- Carries a small camera on a robot's sloping cover and lets it be shifted 8 mm each way along the slope, to centre its picture in a mirror.
- All positions run up the slope from its front edge, and sideways from the middle.
- Cover: 124 mm wide, with M4 nuts at 25 and 100, each 48 mm to both sides. An opening from 26 to 108, 24 mm wide, gives room for screws and lead; it has to stay covered in every position.
- A cradle 66 mm wide lies on top, from 4 to 108. With the shift at zero, it and this part share a 1/4-20 camera screw at 42, a 10 mm cable grommet at 76 and an M4 screw at 94.
- Load: under 0.5 kg. Four a year.

The adjustment is done with slots, since it is set once while watching the picture and then clamped. Four slots, 4.5 mm wide with 16 mm between end centres, sit over the cover's nuts and give exactly 8 mm each way. At 48 mm to the side they are clear of the 66 mm cradle, so the screws can be reached with the camera in place.

The plate runs from 4 to 118 mm. Pushed fully forward, its rear edge is at 110 and still covers the opening's end at 108. It is 112 mm wide, 6 mm inside the cover's edge on each side.

On the centre line are the three holes shared with the cradle: 6.6, 10 and 4.5 mm. Their screws and the lead move within the opening below.

The load is trivial, so 1.52 mm 5052 sheet is enough: laser-cut, flat, with 4 mm corners, then powder coated.

The part in CadQuery (millimetres):

```python
"""Camera plate."""

import cadquery as cq

LEFT, RIGHT = -1, 1
SIDES = (LEFT, RIGHT)


def paired(*points):
    """Each point on the left, then on the right."""
    return [(x, side * y) for side in SIDES for x, y in points]


PANEL_T = 1.52
CLEAR = {3: 3.4, 4: 4.5, 5: 5.5, 6: 6.6, 8: 9}
CAMERA_S = 42
CRADLE_SCREW_S = 94
CAMERA_LEAD_S = 76
CAMERA_LEAD_D = 10
SLIDE_S, SLIDE_W, SLIDE_SCREWS, SLIDE_SHIFT = (4, 118), 112, paired((25, 48), (100, 48)), 8  # the camera's plate shifts along the slope, to centre the image

CRADLE_HOLES = ((CLEAR[6], CAMERA_S), (CAMERA_LEAD_D, CAMERA_LEAD_S), (CLEAR[4], CRADLE_SCREW_S))

part = (
    cq.Workplane("XY")
    .center(sum(SLIDE_S) / 2, 0)
    .rect(SLIDE_S[1] - SLIDE_S[0], SLIDE_W)
    .extrude(PANEL_T)
    .edges("|Z")
    .fillet(4)
)
slots = (
    cq.Workplane("XY")
    .pushPoints(SLIDE_SCREWS)
    .slot2D(2 * SLIDE_SHIFT + CLEAR[4], CLEAR[4])
    .extrude(PANEL_T)
)
part = part.cut(slots)
for d, s in CRADLE_HOLES:
    part = part.cut(cq.Workplane("XY").center(s, 0).circle(d / 2).extrude(PANEL_T))

result = part
```
